A gas tube passes through a larger hole in a furnace strip, and moist HF must not drift out around it. A movable closure on the tube has to shut the hole.

- Tube: upright, 6.35 mm outside, with a smooth surface.
- Hole: 19.5 mm, nominally concentric with the tube.
- The strip's upper face lies 100 to 180 mm above the furnace floor, depending on the furnace.
- The tube is free from 14.2 to 233.5 mm above that floor.
- An O-ring, 6.07 mm inside with a 1.78 mm cord, is available for the tube.
- It is set by hand, without tools, and must stay where it is put.
- It may not scratch the tube, which also seals in a coupling.
- 15 to 60 °C.

Since the hole's height varies, the closure slides instead of being fixed. PTFE withstands HF and does not scratch the tube. It is turned from bar.

A 19.05 mm spigot, 6 mm long, enters the hole with 0.45 mm of play. Above it a cone widens to 25.4 mm and closes on the hole's edge, so the exact hole size matters little. A 0.4 mm chamfer helps the spigot in.

The bore is 6.5 mm, a sliding fit on the tube. The O-ring sits in a groove 9.2 mm in diameter and 2.3 mm wide. This leaves 1.425 mm for the 1.78 mm cord, a squeeze of about 20%, which both seals the tube and holds the stopper by friction.

At 12.7 mm long it can travel about 207 mm on the free tube, well beyond the range of strip heights. The head's upper edge is rounded to 1 mm for the fingers.

The model, in OpenSCAD:

```openscad
// Stopper.

$fn = 96;

EDGE = 0.4;
PLUG_D = 19.05;
PLUG_L = 6;
HEAD_D = 25.4;
HEAD_L = 2;
HEAD_R = 1;
STOPPER_L = 12.7;
// an O-ring in the bore seals, and keeps the stopper where it is put
PLUG_BORE = 6.5;
GROOVE_D = 9.2;
GROOVE_W = 2.3;
GROOVE_Z = 4;

// Half section of the stopper, with its chamfered foot and rounded head.
module section() {
    polygon(concat(
        [
            [PLUG_BORE / 2, 0],
            [PLUG_D / 2 - EDGE, 0],
            [PLUG_D / 2, EDGE],
            [PLUG_D / 2, PLUG_L],
            [HEAD_D / 2, STOPPER_L - HEAD_L]
        ],
        [for (i = [0 : 24]) let (a = i * 90 / 24)
            [HEAD_D / 2 - HEAD_R + HEAD_R * cos(a), STOPPER_L - HEAD_R + HEAD_R * sin(a)]],
        [[PLUG_BORE / 2, STOPPER_L]]
    ));
}

difference() {
    rotate_extrude() section();
    translate([0, 0, GROOVE_Z])
        cylinder(d = GROOVE_D, h = GROOVE_W, center = true);
}
```
